A robot arm stands on this plate, which passes its load to four posts. Load: 50 N, with bumps to 350 N. Pupils will scratch it.

Datum: plate's centre, nose toward −y, mm. The opening is 162.7 square, R18, with ribs reaching in to y ±80.3. Two 8 mm posts take M3 screws from above at (−69, −53.8) and (73.5, −54.3). Two more, at (±68.5, 22), have 5.54 spigots, ending flush with the top, for the arm's screws.

Two L-shaped wear pads, 2.5 thick, lie flush in the top. Their corners are at (−69, −72.8) and (73.5, −73.3); their arms are 10 wide and reach 24 inward. Each is held by the post screw and a second M3 at (−50, −72.8) or (54.5, −73.3). Moulding scars lie underneath at (−59, −72.8) and (73.5, −63.3).

A hook 51 wide stands from y −81 to −78.5, its foot screwed below at (±12, −57). Volume: 1,500 yearly.

The load itself asks for little: 350 N in the middle of a 140 mm span gives 12,250 N·mm, or 29 MPa in a 160 × 4 mm section. On the rear edge, 58 mm behind the posts, it gives 20,300 N·mm, or 51 MPa in the 149 mm left between and beside the spigot holes, against a yield of about 190 MPa. The pads set the thickness. With their 2.5 mm pockets, a 4 mm plate keeps 1.5 mm for the pressed nuts and for clamping on the posts.

Aluminium 5052-H32 is laser-cut to 160 mm square with R16.5 corners, 0.3 mm clear of the opening's ribs and about 1.4 mm clear of its walls. A notch 51.6 mm wide in the front edge lets the hook's upright through. Pockets and holes are then milled in one set-up, so that pads, posts and arm threads agree in position. The pockets have 0.15 mm of play round the pads, and a 3.4 mm hole under each moulding scar lets the pad lie flat.

The spigots press into 5.5 mm holes with 0.04 mm of interference. The hook's screws are countersunk, because the arm's base lies over them. Powder coating covers the plate against scratches, with the fits masked.

The model, in FreeCAD:

```python
"""Dock plate. The origin is the plate's centre, on its underside.

ARM_THREADS, TAB_SCREWS, TAB_Y and CORNERS count from the robot's middle, where the plate's centre is at y = DOCK_Y.
"""

import math
import FreeCAD as App
import Part
from FreeCAD import Vector

POST_SPIGOT_D = 5.5
M3_CLEAR = 3.4
CLINCH_M3_D = 4.2
DOCK_Y = -31.5
DOCK_R = 18
DOCK_PLATE = 160
DOCK_T = 4
ARM_THREADS, TAB_SCREWS = [(-68.5, -9.5), (68.5, -9.5)], [(-12, -88.5), (12, -88.5)]
TAB_W = 51
TAB_Y = -112.5
TAB_WALL = 2.5
CORNERS, CORNER_HOLES = [((-69, -104.3), 0), ((73.5, -104.8), 90)], [(0, 19), (19, 0)]
CORNER_ARM, CORNER_W, CORNER_T, CORNER_PLAY = 24, 10, 2.5, 0.15  # wear pads, sunk flush with the plate
CORNER_GATE = (10, 0)


def moved(points, x=0, y=0):
    return [(px + x, py + y) for px, py in points]


def seen(place, points):
    """Points of a placed piece, in the plan of the product."""
    return [tuple(place.multVec(Vector(x, y, 0)))[:2] for x, y in points]


def rounded(corners):
    """Face with square corners, each given as (x, y, radius)."""
    points = [Vector(x, y, 0) for x, y, r in corners]
    arcs = []
    for i, (x, y, r) in enumerate(corners):
        p = points[i]
        u = (points[i - 1] - p).normalize()
        v = (points[(i + 1) % len(points)] - p).normalize()
        arcs.append((p + u * r, p + (u + v) * (r * (1 - math.sqrt(0.5))), p + v * r))
    edges = []
    for i, (start, middle, end) in enumerate(arcs):
        edges.append(Part.Arc(start, middle, end).toShape())
        edges.append(Part.LineSegment(end, arcs[(i + 1) % len(arcs)][0]).toShape())
    return Part.Face(Part.Wire(edges))


def rods(d, z0, z1, places):
    """Round holes, d across."""
    return [Part.makeCylinder(d / 2, z1 - z0, Vector(x, y, z0)) for x, y in places]


def countersinks(z, places):
    """Seats for M3 screws to ISO 10642."""
    r, head_r = M3_CLEAR / 2, 3.4
    high = head_r - r
    return [Part.makeCone(r, head_r, high, Vector(x, y, z - high)) for x, y in places]


CORNER_PLACES = [App.Placement(Vector(x, y, DOCK_T - CORNER_T), App.Rotation(Vector(0, 0, 1), a)) for (x, y), a in CORNERS]
CORNER_SCREWS = sorted((p for place in CORNER_PLACES for p in seen(place, CORNER_HOLES)), key=lambda p: -p[1])  # two into posts, two into nuts


def corner_plan(play=0):
    w, arm = CORNER_W / 2 + play, CORNER_ARM + play
    return rounded([(-w, -w, 14 + play), (arm, -w, 4), (arm, w, 4), (w, w, 4), (w, arm, 4), (-w, arm, 4)])


def dock_plan():
    h, r = DOCK_PLATE / 2, DOCK_R - 1.5
    return rounded([(-h, -h, r), (h, -h, r), (h, h, r), (-h, h, r)])


CORNER_GATES = [p for place in CORNER_PLACES for p in seen(place, [CORNER_GATE])]
DOCK_HOLES = [(d, moved(places, y=-DOCK_Y))
              for d, places in ((M3_CLEAR, TAB_SCREWS + CORNER_SCREWS[:2] + CORNER_GATES), (CLINCH_M3_D, CORNER_SCREWS[2:]), (POST_SPIGOT_D, ARM_THREADS))]


def make_dock_plate():
    plate = dock_plan().extrude(Vector(0, 0, DOCK_T))
    slot_w, slot_h = TAB_W + 0.6, 2 * TAB_WALL + 0.2
    plate = plate.cut(Part.makeBox(slot_w, slot_h, DOCK_T, Vector(-slot_w / 2, TAB_Y - DOCK_Y - slot_h / 2, 0)))
    pocket = corner_plan(CORNER_PLAY).extrude(Vector(0, 0, CORNER_T))
    for place in CORNER_PLACES:
        plate = plate.cut(pocket.transformed(place.toMatrix()).translated(Vector(0, -DOCK_Y, 0)))
    for d, places in DOCK_HOLES:
        plate = plate.cut(rods(d, 0, DOCK_T, places))
    return plate.cut(countersinks(DOCK_T, moved(TAB_SCREWS, y=-DOCK_Y)))


result = make_dock_plate()
Part.show(result)
```
